- Sets where three clamps sit along a pair of arm tubes, so that controllers and motors line up without measuring.
- The tubes are 60 and 50 mm across, one above the other, with centres 41 mm above and below the datum height. The part stands upright between them.
- The clamps' M6 screws cross it 3 mm below the datum height. Counted from the innermost, they are at 0, 144, 249 and 275 mm along the tubes.
- It lies in the clamps' slits. The narrowest is 6 mm wide, and its screw draws it 1 mm narrower.
- Another clamp ends at −30 mm; the tubes end at +312.
- The clamps grip by friction. The part only locates them.
- Outdoors. 320 a year.

Position is all this part has to give, so a flat strip with four accurate holes is enough. It is laser-cut from 3 mm 6061 sheet, which puts outline and holes in one set-up.

- **Thickness:** a slit drawn to 5 mm still has 2 mm to spare, so the clamps close on the tubes and not on the strip.
- **Height:** 26.8 mm in a gap of 27 leaves 0.1 mm for glue at each tube.
- **Length:** 317 mm, from −25 to +292. That clears the neighbouring clamp by 5 mm and leaves at least 17 mm beyond the centres of the outer holes.
- **Holes:** 6.6 mm for the M6 screws. They lie 0.5 mm below the strip's middle, which is itself 2.5 mm below the datum height, as the tubes are unequal.
- **Corners:** 3 mm radii.

The model, in build123d:

```python
"""Spine."""

from functools import cache
from build123d import *

CLEAR = {3: 3.4, 4: 4.5, 5: 5.5, 6: 6.6, 8: 9}  # ISO 273 medium
MOTOR_S = 1355  # from the fold, along the outer arm
UPPER_D, UPPER_Z = 60, 41
LOWER_D, LOWER_Z = 50, -41
SPINE_FROM, SPINE_TO, SPINE_T, SPINE_BOND = 1068, 1385, 3, 0.1
WAIST_Z = -3
CASE_S = 1165
CASE_SCREW_X = 72
BRACKET_SCREW_X = 13
CUT = Mode.SUBTRACT
SPINE_SCREWS = [CASE_S - CASE_SCREW_X, CASE_S + CASE_SCREW_X, MOTOR_S - BRACKET_SCREW_X, MOTOR_S + BRACKET_SCREW_X]


@cache
def make_spine():
    """The bright bar between the tubes. It is bonded to both, and the clamps' screws pass through it, which sets their places.

    Drawn lying flat: x runs outward along the tubes from the arm's fold, with the innermost hole at x = 1093; y is the height from the datum, z the thickness.
    """
    low, high = LOWER_Z + LOWER_D / 2 + SPINE_BOND, UPPER_Z - UPPER_D / 2 - SPINE_BOND
    with BuildPart() as spine:
        with BuildSketch():
            with Locations(((SPINE_FROM + SPINE_TO) / 2, (low + high) / 2)):
                RectangleRounded(SPINE_TO - SPINE_FROM, high - low, 3)
            with Locations(*[(s, WAIST_Z) for s in SPINE_SCREWS]):
                Circle(CLEAR[6] / 2, mode=CUT)
        extrude(amount=SPINE_T)
    return spine.part


result = make_spine()
```
